Please design the robot's forearm. Zero is the wrist centre; "back" is toward the elbow.

- **Elbow:** flange face 461 mm back, with a 104 mm spigot 5 mm high, twelve M6 threads on 136 mm in four groups of three, and a 6 mm dowel at 45°.
- **Wrist reducer:** its flange, 138 mm across, seats 60 mm to the far side and faces inward. Pilot 110 x 15 mm, twelve M5 on 124 mm. Its input points outward to a belt 15 mm wide, whose middle runs 86 mm to the far side; the pulleys end at 95 mm.
- **Its motor:** 80 mm square, 232 mm back, on the same seat plane; it moves ±1.5 mm for the belt.
- **Side arm:** a separate piece closes the near side from a plane 35 mm out. It carries a second motor, 60 mm square, 160 mm back, which reaches 105 mm inward from that plane, ends in a cap of 56 mm diameter and has its plugs on top.
- **Wrist:** a barrel of 133 mm diameter, starting 75 mm from the centre, swings ±120°.

A 23 mm harness enters at the elbow, and a conduit leaves on the far side. The load is 30 kg, up to 456 mm past the wrist. Keep it light. 300 a year.

A light, hollow, branching shape at 300 a year calls for sand-cast A356, with its seats milled.

Only the far prong is cast on. The near side stays open to the 35 mm plane, so reducer, motors and wrist go in sideways. Six M5 threads and a dowel there take the side arm.

The far prong is 29 mm thick. A tray 14 mm deep in its outside takes the belt, which leaves a 15 mm wall for reducer and motor. Belt and pulleys stand up to 6 mm out of the tray, so its cover must be dished. The motor's holes are slots, for tensioning. Its milled face has corner radii of 12 mm: at 17 mm the motor's flange, 102 mm across the cut corners, would strike them after 0.3 mm of the 1.5 mm, and 12 mm leaves 0.3 mm free at full travel. The gap between the prongs ends 120 mm back, and their inner edges are scooped 2 mm clear of the barrel.

Behind the motors the section closes into a box with a 94 mm bore for the harness. Two 64 mm windows, one on each side, serve the conduit and give access to the harness. The root flange is 18 mm thick. Its screws go in from the front, through four milled pockets, so the elbow's side needs no access. An opening on top reaches the second motor's plugs.

The model, in build123d:

```python
"""Forearm."""

import math
from bisect import bisect
from functools import cache
from itertools import accumulate
from typing import NamedTuple
from build123d import *

X, Y, Z = Vector(1, 0, 0), Vector(0, 1, 0), Vector(0, 0, 1)
PITCH = {3: 0.5, 4: 0.7, 5: 0.8, 6: 1, 8: 1.25, 10: 1.5, 12: 1.75, 16: 2}
CLEARANCE = {3: 3.4, 4: 4.5, 5: 5.5, 6: 6.6, 8: 9, 10: 11, 12: 13.5, 16: 17.5}
COUNTERBORE = {4: 8, 5: 10, 6: 11, 8: 15, 10: 18, 12: 20, 16: 34}
STOCK = 3  # machining stock on castings
DRAFT = 1.5
LEAD_IN = 0.5
PLAY = 0.04
DOWEL, DOWEL_SUNK = 6, 6  # the pin that clocks a link, and how deep it stands on each side
ZERO_PIN = 6  # each axis has two reamed holes, which a gauge pin joins at its zero


class Holes(NamedTuple):
    """A pattern of holes. at: their mouths; way: out of the metal; kind: drill, ream or tap; head: counterbore, diameter and depth; point: a blind hole ends in the drill's."""
    at: list
    way: Vector
    d: float
    depth: float
    kind: str = "drill"
    through: bool = True
    head: tuple = (0, 0)
    pitch: float = 0
    point: bool = False


class Cut(NamedTuple):
    """A milled face, pocket or bore: the outline round these circles (centre on the floor, radius), from the floor along way.
    cored: the diameter that is open already; fit: a seat of H7 with a lead-in; through: it has no floor."""
    circles: list
    way: Vector
    depth: float
    cored: float = 0
    fit: bool = False
    through: bool = False


def facing(at, way):
    return Plane(origin=at, x_dir=Y if abs(way.X) > 0.9 else X, z_dir=way)


def spots(at, way, places):
    return [facing(at, way).from_local_coords((u, v, 0)) for u, v in places]


def polar(r, degrees):
    return r * math.cos(math.radians(degrees)), r * math.sin(math.radians(degrees))


def bolt_circle(at, way, pcd, count, start=0):
    return spots(at, way, [polar(pcd / 2, start + 360 * k / count) for k in range(count)])


def corners(u, v):
    return [(u, v), (-u, v), (-u, -v), (u, -v)]


def clear(at, way, m, depth, sunk=0):
    return Holes(at, way, CLEARANCE[m], depth, head=(COUNTERBORE[m], sunk) if sunk else (0, 0))


def tapped(at, way, m, depth, through=False, pitch=0, head=(0, 0)):
    return Holes(at, way, m, depth, "tap", through, head, pitch or PITCH[m])


def reamed(at, way, d, depth, through=False, point=False):
    return Holes(at, way, d, depth, "ream", through, point=point)


def bore(floor, way, d, depth, cored=0, fit=False, through=False):
    return Cut([(Vector(floor), d / 2)], way, depth, cored, fit, through)


def pocket(floor, way, w, h, r, depth, through=False):
    return Cut([(p, r) for p in spots(floor, way, corners(w / 2 - r, h / 2 - r))], way, depth, through=through)


def slot(a, b, way, d, depth, through=False):
    return Cut([(Vector(a), d / 2), (Vector(b), d / 2)], way, depth, through=through)


def pin_slot(at, way, along, d, depth):
    """It takes a dowel, and holds it only across the slot, so that it doesn't fight the pilot."""
    return slot(*(Vector(at) - way * depth + along.normalized() * side / 2 for side in (-1, 1)), way, d + PLAY, depth)


def flat_circles(cut):
    """The plane of a cut's floor, and its circles in that plane, anticlockwise."""
    plane = facing(cut.circles[0][0], cut.way)
    flat = [(*tuple(plane.to_local_coords(p))[:2], r) for p, r in cut.circles]
    area = sum(a[0] * b[1] - a[1] * b[0] for a, b in zip(flat, flat[1:] + flat[:1]))
    return plane, flat if area >= 0 else flat[::-1]


def wraps(circles):
    """A line drawn taut round circles (u, v, r), anticlockwise; a negative r is hollow. For each: the angles of the normal where it arrives and leaves."""
    leave = [math.atan2(b[1] - a[1], b[0] - a[0]) - math.acos((a[2] - b[2]) / math.dist(a[:2], b[:2])) for a, b in zip(circles, circles[1:] + circles[:1])]
    return [(a, a + (b - a) % math.tau if c[2] > 0 else a - (a - b) % math.tau) for c, a, b in zip(circles, leave[-1:] + leave, leave)]


def outline(circles, plane=Plane.XY, grow=0):
    """That line as a face on a plane, grown all round."""
    circles = [(u, v, r + grow) for u, v, r in circles]
    if len(circles) == 1:
        u, v, r = circles[0]
        return Face(Wire.make_circle(r, plane.shift_origin(plane.from_local_coords((u, v, 0)))))
    arcs = [[plane.from_local_coords((u + r * math.cos(t), v + r * math.sin(t), 0)) for t in (a, (a + b) / 2, b)] for (u, v, r), (a, b) in zip(circles, wraps(circles))]
    return Face(Wire([e for arc, after in zip(arcs, arcs[1:] + arcs[:1]) for e in (Edge.make_three_point_arc(*arc), Edge.make_line(arc[2], after[0]))]))


def oblong(w, h, r, u=0, v=0):
    return [(u + a, v + b, r) for a, b in corners(w / 2 - r, h / 2 - r)]


def drafted(circles, plane, below, above, draft=DRAFT, grow=0):
    """A prism of that outline, with draft both ways from the plane."""
    levels = sorted({-below, 0, above})
    return Solid.make_loft([outline(circles, plane.offset(h), grow - abs(h) * math.tan(math.radians(draft))).outer_wire() for h in levels], ruled=True)


def spun(profile, plane=Plane.XY):
    """The profile [(r, z), ...] turned about the plane's normal."""
    return Solid.revolve(Face(Wire.make_polygon([plane.from_local_coords((r, 0, z)) for r, z in profile])), 360, Axis(plane.origin, plane.z_dir))


def ridge(at, way):
    """What lies beyond a cast face that crosses the parting at x = 0, and falls away from it to both sides by the draft."""
    fall = 200 * math.tan(math.radians(DRAFT))
    points = [Vector(at) + X * x + way * h - X.cross(way) * 200 for x, h in ((0, 0), (200, -fall), (200, 20), (-200, 20), (-200, -fall))]
    return Solid.extrude(Face(Wire.make_polygon(points)), X.cross(way) * 400)


def cutters(cuts):
    """What milled faces, pockets and bores take away."""
    for cut in cuts:
        plane, circles = flat_circles(cut)
        if cut.fit:
            r = circles[0][2]
            yield spun([(0, 0), (r, 0), (r, cut.depth - LEAD_IN), (r + LEAD_IN, cut.depth), (0, cut.depth)], plane)
        else:
            yield Solid.extrude(outline(circles, plane), cut.way * cut.depth)


def drills(holes):
    """What a pattern of holes takes away. A blind thread is drilled three pitches deeper."""
    r, (head, sunk) = holes.d / 2, holes.head
    profile = [(head / 2, 0), (head / 2, -sunk), (r, -sunk)] if head else [(r, 0)]
    profile += [(r, -holes.depth)]
    if holes.kind == "tap" and not holes.through:
        core = r - holes.pitch / 2
        profile += [(core, -holes.depth), (core, -holes.depth - 3 * holes.pitch)]
    drill = spun([(0, 0), *profile, (0, profile[-1][1] - 0.3 * holes.d * holes.point)])
    return [drill.moved(facing(p, holes.way).location) for p in holes.at]


def section(x, y0, y1, z0, z1, n):
    """A link's outline across X, split at z = 0 and drafted from there. n: 2 an ellipse, 5 nearly square."""
    y, half, edges = (y0 + y1) / 2, (y1 - y0) / 2, []
    for high in (z1, z0):
        lean = math.tan(math.radians(DRAFT)) * abs(high)
        turns = [k * math.pi / 400 for k in range(401)]
        rise = [abs(math.sin(t)) ** (2 / n) if 0 < k < 400 else 0 for k, t in enumerate(turns)]
        fine = [Vector(x, y + (half - lean * r) * math.copysign(abs(math.cos(t)) ** (2 / n), math.cos(t)), high * r) for t, r in zip(turns, rise)]
        run = [0, *accumulate((b - a).length for a, b in zip(fine, fine[1:]))]
        marks = [(bisect(run, s := run[-1] * k / 12) - 1, s) for k in range(1, 12)]
        points = [fine[0], *(fine[i] + (fine[i + 1] - fine[i]) * ((s - run[i]) / (run[i + 1] - run[i])) for i, s in marks), fine[-1]]
        ways = [Vector(0, -lean, way * high).normalized() * (run[-1] / 12) for way in (1, -1)]
        edges.append(Edge.make_spline(points, ways, parameters=list(range(13)), scale=False))
    return Wire(edges)


def lofted(rows, wall=0, count=12):
    """A smooth limb along y through rows (y, z0, z1, x0, x1, n), at even steps on curves that never overshoot; with wall, the room inside."""
    rows = [(y, z0 + wall, z1 - wall, x0 + wall, x1 - wall, n) for y, z0, z1, x0, x1, n in rows]
    rates = [[(v - u) / (b[0] - a[0]) for u, v in zip(a, b)] for a, b in zip(rows, rows[1:])]
    slopes = [rates[0], *([2 * p * q / (p + q) if p * q > 0 else 0 for p, q in zip(a, b)] for a, b in zip(rates, rates[1:])), rates[-1]]
    sections = []
    for i in range(count):
        y = rows[0][0] + (rows[-1][0] - rows[0][0]) * i / (count - 1)
        k = min(bisect([r[0] for r in rows], y), len(rows) - 1) - 1
        h = rows[k + 1][0] - rows[k][0]
        t = (y - rows[k][0]) / h
        row = [(1 + 2 * t) * (1 - t) ** 2 * a + t * (1 - t) ** 2 * h * p + t * t * (3 - 2 * t) * b + t * t * (t - 1) * h * q for a, b, p, q in zip(rows[k], rows[k + 1], slopes[k], slopes[k + 1])]
        sections.append(Plane.YZ * section(*row))
    return Solid.make_loft(sections)


def machined(blank, cuts=None, holes=None):
    """A casting or a turned or cut blank, with its milled features and then its holes."""
    with BuildPart() as piece:
        add(blank)
        for cutter in cutters((cuts or {}).values()):
            add(cutter, mode=Mode.SUBTRACT)
        for pattern in (holes or {}).values():
            add(drills(pattern), mode=Mode.SUBTRACT)
    return piece.part


class Servo(NamedTuple):
    """An AC servo motor with brake and absolute encoder. Its flange lies on z = 0 and its shaft points to +z."""
    frame: float
    corner: float  # across the cut corners
    flange: float
    body: float
    cap: tuple  # encoder and brake cap: diameter, length
    pilot: tuple
    pcd: float
    m: int
    shaft: tuple
    plugs: tuple  # power and encoder: x, y, z of each mouth
    plug_way: tuple
    plug_d: float
    tapped_flange: bool = False


class Reducer(NamedTuple):
    """A reducer with its own output bearing. Its flange seats on z = 0, the pilot lies below and the output above."""
    od: float
    flange: float
    screws: tuple  # circle, count, thread, first angle
    pilot: tuple  # diameter, depth
    body: tuple  # diameter, height
    output: tuple  # diameter, height
    output_screws: tuple  # circle, count, thread, first angle, depth
    pin: tuple  # the dowel in the output: radius, angle
    shaft: float  # the input, where it passes through
    floor: float = 2  # where the output begins
    sunk: float = 0
    hollow: bool = True
    face_ring: float = 0  # mean diameter of the O-ring in the output face


J5_SERVO = Servo(80, 102, 9, 72, (64, 50), (70, 3), 90, 5, (19, 35), ((43, 9, -80), (43, -9, -80)), (1, 0, 0), 12, True)
J5_GEAR = Reducer(138, 27, (124, 12, 5, 15), (110, 15), (138, 27), (92, 30), (72, 8, 6, 22.5, 12), (36, 0), 14, sunk=6, hollow=False, face_ring=85)
SEAL_NOSE = 20  # degrees of the cone that leads in the O-ring of the near window's cap


def case_screws(gear, at, way):
    pcd, count, _, start = gear.screws
    return bolt_circle(at, way, pcd, count, start)


def motor_screws(servo, at, way):
    return bolt_circle(at, way, servo.pcd, 4, 45)


def pitch_radii(belt):
    return [belt[0] * teeth / math.tau for teeth in belt[3:]]


def belt_centres(belt):
    (first, second), free = pitch_radii(belt), belt[0] * (belt[2] - sum(belt[3:]) / 2)
    return (free + math.sqrt(free**2 - 8 * (first - second) ** 2)) / 4


HATCH_SIZE, HATCH_CORNERS = (76, 62, 4), corners(31, 24)  # the hatch over the second motor's plugs
FORK_R, FORK_END, FORK_END_R = 69, 240, 57
FORK = [(0, 0, FORK_R), (FORK_END, 0, FORK_END_R)]
FORK_FAR = -89
TRAY_FLOOR = -75
J5_SEAT = -60
FORK_SPLIT = 35
CROTCH = 120
FORK_RIM, BAY_HALF, ROOT_BORE = 11, 46, 47
ROOT = [(262, -52, 52, -54, 54, 4), (330, -56, 56, -58, 58, 4), (385, -62, 62, -63, 63, 3.2), (425, -76, 76, -76, 76, 2.2), (446, -81, 81, -81, 81, 2)]
ROOT_R, ROOT_FLANGE, ROOT_FACE, ROOT_FLAT, ROOT_PCD, ROOT_PILOT = 83, 443, 461, 58, 136, 104
WINDOW_AT = Vector(0, 342, 6)
WINDOW_D = 64
WINDOW_SEAT = 43
CAP_MOUTH_D, CAP_CONE_FOOT = 65.5, 51  # the cap's O-ring passes the mouth freely, and a cone squeezes it into the bore (ISO 3601-2)
CAP_CONE_TOP = CAP_CONE_FOOT + (CAP_MOUTH_D - WINDOW_D) / 2 / math.tan(math.radians(SEAL_NOSE))
CAP_CONE = [(WINDOW_D / 2, CAP_CONE_FOOT), (CAP_MOUTH_D / 2, CAP_CONE_TOP)]
J5_BELT, J6_BELT = (5, 15, 120, 30, 24), (5, 15, 88, 24, 24)
J5_MOTOR_Y, J6_MOTOR_Y, BELT_TAKE_UP = belt_centres(J5_BELT), belt_centres(J6_BELT), 1.5
J5_WASHER = (5.3, 15, 2)
J5_LIMIT = 120
COVER_SCREWS = [(-56.5, 0), (36, -55.5), (158, -52), (FORK_END + 49.5, 0), (158, 52), (36, 55.5)]
SIDE_SCREWS = [(y, s * z) for y, z in ((134, 53.5), (176, 52), (218, 51)) for s in (-1, 1)]
SIDE_DOWEL_AT = Vector(FORK_SPLIT, 197, 52)  # the side arm centres on the wrist bearing, and this dowel only keeps it from turning
ROOT_DOWEL, J4_ZERO_Y = polar(ROOT_PCD / 2, 45), ROOT_FACE - 8
TOP_HATCH_AT, CABLE_LUG_TOP = Vector(-42, 156, 63), Vector(0, 322, 67)
WRIST_PLATE = (38, 34)
TOP_PAD_L, TOP_PAD_X, TOP_PAD_Y = HATCH_SIZE[1] + WRIST_PLATE[1] + 10, (-84, 4), TOP_HATCH_AT.Y + WRIST_PLATE[1] / 2 + 3


def across(x, places):
    return [Vector(x, y, z) for y, z in places]


def root_screws(y):
    return spots((0, y, 0), -Y, [polar(ROOT_PCD / 2, side + step) for side in (0, 90, 180, 270) for step in (-15, 0, 15)])


def take_up(at, way, d, depth, through=True):
    return slot(at - Y * BELT_TAKE_UP, at + Y * BELT_TAKE_UP, way, d, depth, through)


def fork_face(x, way, grow, depth):
    return Cut([(Vector(x, y, z), r + grow) for y, z, r in FORK], way, depth)


FOREARM_CUTS = {
    "split face": fork_face(FORK_SPLIT, X, 1, 32),
    "J5 seat": bore(X * J5_SEAT, X, 2 * FORK_R + 6, STOCK + 1),
    "J5 pilot": bore(X * (J5_SEAT - J5_GEAR.pilot[1] - 1), X, J5_GEAR.pilot[0], J5_GEAR.pilot[1] + 1, fit=True),
    "motor face": pocket((J5_SEAT, J5_MOTOR_Y, 0), X, 84, 83, 12, STOCK + 1),  # corner radii over 13.5 would stop the motor's flange before its full take-up
    "near cap seat": bore(WINDOW_AT + X * WINDOW_SEAT, X, WINDOW_D, 22),
    "near cap mouth": bore(WINDOW_AT + X * CAP_CONE_TOP, X, CAP_MOUTH_D, 12, cored=WINDOW_D),
    "near window": bore(WINDOW_AT + X * 26, X, WINDOW_D - 6, WINDOW_SEAT - 26, through=True),
    "cover face": fork_face(FORK_FAR, -X, 3, STOCK + 1),
    "belt tray": Cut([(X * TRAY_FLOOR, FORK_R - FORK_RIM - 8), (Vector(TRAY_FLOOR, FORK_END, 0), FORK_END_R - FORK_RIM)], -X, TRAY_FLOOR - FORK_FAR),
    "motor slot": take_up(Vector(J5_SEAT, J5_MOTOR_Y, 0), -X, J5_SERVO.pilot[0] + 0.2, J5_SEAT - TRAY_FLOOR),
    **{f"screw slot {k + 1}": take_up(p, -X, CLEARANCE[5], J5_SEAT - TRAY_FLOOR) for k, p in enumerate(motor_screws(J5_SERVO, (J5_SEAT, J5_MOTOR_Y, 0), -X))},
    **{f"washer room {k + 1}": take_up(p, -X, J5_WASHER[1] + 1.5, TRAY_FLOOR - FORK_FAR, False) for k, p in enumerate(motor_screws(J5_SERVO, (TRAY_FLOOR, J5_MOTOR_Y, 0), -X)[::3])},
    "J6 motor room": bore((J5_SEAT + STOCK + 1, J6_MOTOR_Y, 0), -X, 62, J5_SEAT + STOCK + 1 - TRAY_FLOOR, through=True),
    "far cap seat": bore(WINDOW_AT - X * WINDOW_SEAT, -X, WINDOW_D, 22),
    "far window": bore(WINDOW_AT - X * 26, -X, WINDOW_D - 6, WINDOW_SEAT - 26, through=True),
    **{f"screw pocket {k + 1}": pocket(way * ROOT_FLAT + Y * (ROOT_FLANGE - 35), way, *((70, 58) if way.X else (58, 70)), 5.5, 28) for k, way in enumerate((X, -X, Z, -Z))},
    "hatch face": pocket((TOP_HATCH_AT.X, TOP_PAD_Y, TOP_HATCH_AT.Z), Z, 100, TOP_PAD_L + 10, 6, 8),
    "hatch window": pocket(TOP_HATCH_AT + Vector(5, 0, BAY_HALF - 2 - TOP_HATCH_AT.Z), Z, 38, 36, 7, TOP_HATCH_AT.Z - BAY_HALF + 2, through=True),
    "root face": bore(Y * ROOT_FACE, Y, 2 * ROOT_R + 6, STOCK + 3, cored=90),
    "root pilot": bore(Y * (ROOT_FACE - 6), Y, ROOT_PILOT, 6, cored=90, fit=True),
    "clocking": pin_slot((ROOT_DOWEL[0], ROOT_FACE, ROOT_DOWEL[1]), Y, X + Z, DOWEL, DOWEL_SUNK + 0.5)}
FOREARM_HOLES = {
    "J5 case": tapped(case_screws(J5_GEAR, X * J5_SEAT, X), X, 5, 11),
    "side arm": tapped(across(FORK_SPLIT, SIDE_SCREWS), X, 5, 14),
    "dowel": reamed([SIDE_DOWEL_AT], X, DOWEL, DOWEL_SUNK),
    "zero": reamed([Vector(ROOT_R, J4_ZERO_Y, 0)], X, ZERO_PIN, 8),
    "cover": tapped(across(FORK_FAR, COVER_SCREWS), -X, 4, 8),
    "hatch": tapped(spots(TOP_HATCH_AT, Z, HATCH_CORNERS), Z, 4, 7),
    "root": clear(root_screws(ROOT_FACE), Y, 6, ROOT_FACE - ROOT_FLANGE)}
BARREL_R = 66.5
BARREL_SHOULDER = -74.5


def wrist_sweep():
    """The wrist's barrel at both ends of J5, with room round it; it scoops the inner edges of the fork."""
    barrel = spun([(0, BARREL_SHOULDER + 5), (BARREL_R - 2, BARREL_SHOULDER + 4), (BARREL_R + 2, BARREL_SHOULDER - 1), (BARREL_R + 2, -122), (0, -122)])
    return [Rot(side * (J5_LIMIT + 2) - 90, 0, 0) * barrel for side in (1, -1)]


@cache
def forearm_body():
    with BuildPart() as body:
        add(drafted(FORK, Plane.YZ, STOCK - FORK_FAR, FORK_SPLIT + STOCK, draft=1, grow=1))
        add(lofted(ROOT))
        add(spun([(0, ROOT_FLANGE - 4), (ROOT_R - 5, ROOT_FLANGE - 4), (ROOT_R, ROOT_FLANGE + 1), (ROOT_R, ROOT_FACE + 6), (0, ROOT_FACE + 6)], facing((0, 0, 0), Y)))
        add(ridge(Y * (ROOT_FACE + STOCK + 2), Y), mode=Mode.SUBTRACT)
        add(drafted(oblong(TOP_PAD_L, 22, 4, TOP_PAD_Y, TOP_HATCH_AT.Z - 7.5), Plane.YZ, -TOP_PAD_X[0], TOP_PAD_X[1], draft=1))  # pad of the top hatch and the plate behind it
        add(spun([(0, -17), (9, -17), (8, -1), (1, 0), (0, 0)], facing(CABLE_LUG_TOP, Z)))  # cable lug
    return body.part


@cache
def forearm_gap():
    with BuildPart() as gap:
        with BuildSketch(Plane.XY) as plan:
            with Locations((J5_SEAT + STOCK, CROTCH)):
                Rectangle(120, 220, align=(Align.MIN, Align.MAX))
            fillet(plan.vertices().sort_by_distance((J5_SEAT, CROTCH, 0))[0], 6)
        extrude(amount=100, both=True)
        add(wrist_sweep())
    return gap.part


@cache
def forearm_room():
    with BuildPart() as room:
        bay = [(CROTCH + 16, -BAY_HALF + 9, 9), (J5_MOTOR_Y + 25, -BAY_HALF + 21, 20), (J5_MOTOR_Y + 25, BAY_HALF - 21, 20), (CROTCH + 16, BAY_HALF - 9, 9)]
        extrude(outline(bay, Plane.YZ.offset(J5_SEAT + STOCK)), amount=FORK_SPLIT - J5_SEAT + 1, dir=X)
        extrude(outline(oblong(69, 2 * BAY_HALF - 1, 6, -5.5), facing(Y * 320, -Y)), amount=72, dir=-Y)
        add(spun([(0, 306), (ROOT_BORE - 4, 306), (ROOT_BORE, 312), (ROOT_BORE, ROOT_FACE + STOCK + 3), (0, ROOT_FACE + STOCK + 3)], facing((0, 0, 0), Y)))
    return room.part


lead_in = spun([(0, CAP_CONE_FOOT), *CAP_CONE, (0, CAP_CONE_TOP)], facing(WINDOW_AT, X))

result = machined(forearm_body() - forearm_gap() - forearm_room() - lead_in, FOREARM_CUTS, FOREARM_HOLES)
```
